Three a year are needed of a cap that closes the rear of a tubular motor housing on an outdoor robot arm and keeps rain and dust out to IP54. The tube is 60 mm outside with a drawn 56 mm bore, and its square-cut end is the datum. Inside, a 38 mm brake ends 1 mm short of the datum. A socket on the brake's side reaches 26.7 mm from the axis and ends 8 mm short of it. The cap never has to come off the tube, because the two slide away together for service. It carries no load beyond knocks.

A plain plug does this job, so I turn it in one piece from 6061 bar, with a lid that matches the tube's 60 mm outside.

The spigot is 55.8 mm across, which leaves 0.1 mm all round in the drawn bore for adhesive. The glue both holds and seals, so the cap needs no screws or ring. The spigot is 7 mm long and stops 1 mm before the brake's socket, which reaches further out than the spigot's inner wall. Its leading edge is bevelled to start easily in the tube.

I hollow the spigot to 51 mm, which takes out weight and leaves a 2.4 mm wall. The hollow runs 0.5 mm into the 3 mm lid, so the brake's end has 1.5 mm of air and 2.5 mm of metal still faces the knocks.

The part in CadQuery (millimetres):

```python
"""Motor cap."""

import cadquery as cq

RAW_FIT = 0.2

COVER_D = 60
COVER_WALL = 2
COVER_BORE = COVER_D - 2 * COVER_WALL
COVER_H = 3
PLUG_H = 7
BORE_D = 51
BORE_DEPTH = 7.5
LEAD = 0.8

# flange, bevelled on both rims
flange = cq.Workplane("XY").circle(COVER_D / 2).extrude(COVER_H).edges("%CIRCLE").chamfer(LEAD)

# hollow plug below it, with a lead-in inside and outside
result = (
    flange
    .faces("<Z").workplane()
    .circle((COVER_BORE - RAW_FIT) / 2).extrude(PLUG_H)
    .faces("<Z").workplane()
    .circle(BORE_D / 2).cutBlind(-BORE_DEPTH)
    .faces("<Z").edges().chamfer(LEAD)
)
```
